- A mower's cutter motor hangs in a round housing that slides up and down through the chassis floor. A greased felt ring wipes it, and this part keeps that ring in place and squeezed.
- Datum: the housing's axis and the downward face round the felt's pocket.
- Felt: 64 mm inside, 83 mm outside, 7 mm thick; its pocket is 5 mm deep.
- The sliding housing is up to 70 mm across and must not be touched.
- Screw holes for 2.9 mm self-tapping screws: three, evenly spaced, 47 mm from the axis, one straight to the rear.
- The part lies in a recess 104 mm across and 3 mm deep. The cutting disc turns below, so nothing but screw heads should stand out of it.
- Clippings, water and cleaning brushes from below.
- 30,000 a year; taken off when the felt is renewed.

Since the pocket is 5 mm deep and the felt 7 mm thick, a flat ring screwed against the face squeezes the felt by 2 mm without any adjustment. That presses it inward on the housing.

The bore is 72 mm, 1 mm clear of the housing all round. It still covers the felt from there to its outer edge, and leaves the wiping lip free.

Outside, the ring is 103.6 mm across. That gives 3.2 mm of plastic beyond each 3.2 mm screw hole and 0.2 mm of play in the recess. At 2.5 mm thick it stays 0.5 mm inside the recess.

ASA suits the sun and wet, and the shape is a plain open-and-shut moulding. One short flat on the rim, 0.7 mm deep, takes the gate, so that its stub can't jam against the recess. How far the ring bows between its three screws depends on the felt's stiffness, and is to be tested.

The model, in CadQuery:

```python
"""Felt cover."""

import math
import cadquery as cq

SCREW_SMALL = (2.9, 9.5, 2.3, 3.2, 6.4)
GATE_LAND = 0.7  # the depth of a flat that keeps a gate's stub off the wall beside it
CARRIER_D = 70
FELT_SCREW_R = 47


def round_about(count, radius, start=0.0):
    return [(radius * math.cos(a := math.radians(start + 360 * k / count)), radius * math.sin(a)) for k in range(count)]


def felt_screws():
    return round_about(3, FELT_SCREW_R, 90)


r = FELT_SCREW_R + 4.8
cover = (
    cq.Workplane("XY")
    .circle(r)
    .circle(CARRIER_D / 2 + 1)
    .pushPoints(felt_screws())
    .circle(SCREW_SMALL[3] / 2)
    .extrude(-2.5)
    .moveTo(r, 0)
    .rect(2 * GATE_LAND, r)
    .cutBlind(-2.5)
)

result = cover
```
